- Leads an ejector's exhaust, up to about 800 l/min, through a foam absorber of 97 x 34 x 20 mm and holds that foam.
- Datum: the base's top face (z = 0) and the ejector's end plate (x = 0), y = 0 at the middle of three exhausts. These are 12.5 mm apart at z = 10.
- The end plate is 40 mm wide and reaches up to z = 19.7. Nozzle collars and screw heads stand up to 2 mm proud of it.
- M3 threads in the base at (10, -99.5) and (33.6, -24.5).
- A cover leaves room from y = -112 to 22 up to z = 22, narrowing to -106 to 17 at z = 38. A post of the cover begins at x = 33, in line with the exhausts.
- The foam has to be replaceable.
- 300 a year.

The foam is much longer than the exhausts are wide, so it stands on edge across the gripper and the jets need room to spread first. The box keeps a 5 mm gap between its mouth and the foam; two ribs hanging from the roof hold that gap open, and a short stop locates the foam's end.

Twelve slots, 24 x 4 mm, let the air out behind the foam. They have 1,110 mm² together, so 800 l/min leaves at about 12 m/s.

The mouth is 36.4 x 19.4 mm. It clears collars and screw heads, and the 1.8 mm walls beside it lie against the end plate's edges. Beside the foam the roof slopes down to the mouth's height, where the cover comes close.

The box has no floor: it is lowered over the foam and held by two 3 mm ears. The open side also lets the powder out. It is sintered in PA12, because 300 a year don't repay a mould for this shape.

The part in FreeCAD (millimetres):

```python
"""Silencer box. Open toward the base. The jets spread in the gap before the absorber, and leave through it by the slots.
x and y count from the gripper's middle: the end plate's face lies at x = 92 and the middle exhaust at y = 44.5; z = 0 is the base's top face."""

import FreeCAD as App
import Part
from FreeCAD import Vector

LAND_Y = 20
HOUSING_X1 = 90
EJECTOR_Y = 44.5
TRAIN_H = 10
RETAINER_T = 2
RETAINER_W = 40
RETAINER_H = 19.4
SILENCER_L, SILENCER_H, SILENCER_T, SILENCER_Y = 97, 34, 20, 4.5
BOX_WALL, BOX_GAP, BOX_PLAY, BOX_EAR_T = 1.8, 5, 0.2, 3
BOX_X0 = HOUSING_X1 + RETAINER_T
BOX_X1 = BOX_X0 + 2 * BOX_WALL + BOX_GAP + SILENCER_T
BOX_SCREWS = [(BOX_X0 + 10, -55), (BOX_X1 + 5, LAND_Y)]
CLEAR = {3: 3.4, 4: 4.5, 5: 5.5}  # clearance holes, ISO 273


def prism(x, corners, length):
    """A solid from x along +x, through corners (y, z)."""
    points = [Vector(x, y, z) for y, z in corners]
    return Part.Face(Part.makePolygon(points + points[:1])).extrude(Vector(length, 0, 0))


y0, y1, roof = SILENCER_Y - SILENCER_L / 2 - BOX_PLAY, SILENCER_Y + SILENCER_L / 2 + BOX_PLAY, SILENCER_H + BOX_PLAY
mouth_w, mouth_h = RETAINER_W - 2 * BOX_WALL, TRAIN_H + RETAINER_H / 2 - 0.3
y2 = EJECTOR_Y + mouth_w / 2

box = prism(BOX_X0, [(y0 - BOX_WALL, 0), (y2 + BOX_WALL, 0), (y2 + BOX_WALL, mouth_h + 1.5), (y1 + 1.2, roof + BOX_WALL), (y0 - BOX_WALL, roof + BOX_WALL)], BOX_X1 - BOX_X0)
box = box.makeFillet(2, [e for e in box.Edges if e.BoundBox.XLength > 1 and e.CenterOfMass.z > 1])

ears = []
for x, y in BOX_SCREWS:
    ear = Part.makeBox(12, 19, BOX_EAR_T, Vector(x - 6, y - 9.5, 0))
    ear = ear.makeFillet(2, [e for e in ear.Edges if e.BoundBox.ZLength > 1])
    ears.append(ear.cut(Part.makeCylinder(CLEAR[3] / 2, BOX_EAR_T, Vector(x, y, 0))))
box = box.multiFuse(ears).removeSplitter()

box = box.cut(prism(BOX_X0 + BOX_WALL, [(y0, 0), (y2, 0), (y2, mouth_h + 0.5), (y1, roof), (y0, roof)], BOX_GAP + SILENCER_T))

# ribs that keep the gap open
rib_h = SILENCER_H / 3
ribs = [Part.makeBox(BOX_GAP, BOX_WALL, rib_h, Vector(BOX_X0 + BOX_WALL, y - BOX_WALL / 2, roof - rib_h)) for y in (-LAND_Y, LAND_Y)]
# stop for the absorber's end
stop = Part.makeBox(SILENCER_T / 2, BOX_WALL, mouth_h, Vector(BOX_X1 - SILENCER_T / 2, y1, 0))
box = box.multiFuse(ribs + [stop]).removeSplitter()

# mouth
box = box.cut(Part.makeBox(BOX_WALL, mouth_w, mouth_h, Vector(BOX_X0, EJECTOR_Y - mouth_w / 2, 0)))

# slots
slot_x, slot_z = BOX_X1 - BOX_WALL, SILENCER_H / 2 + 1
slot_r = 2
half = (SILENCER_H - 10) / 2 - slot_r
a, b = Vector(slot_x, -slot_r, slot_z - half), Vector(slot_x, slot_r, slot_z - half)
c, d = Vector(slot_x, slot_r, slot_z + half), Vector(slot_x, -slot_r, slot_z + half)
outline = Part.Wire([
    Part.Arc(a, Vector(slot_x, 0, slot_z - half - slot_r), b).toShape(),
    Part.LineSegment(b, c).toShape(),
    Part.Arc(c, Vector(slot_x, 0, slot_z + half + slot_r), d).toShape(),
    Part.LineSegment(d, a).toShape(),
])
slot = Part.Face(outline).extrude(Vector(BOX_WALL, 0, 0))
box = box.cut([slot.translated(Vector(0, SILENCER_Y + 7 * (i - 5.5), 0)) for i in range(12)])

result = box.removeSplitter()
Part.show(result)
```
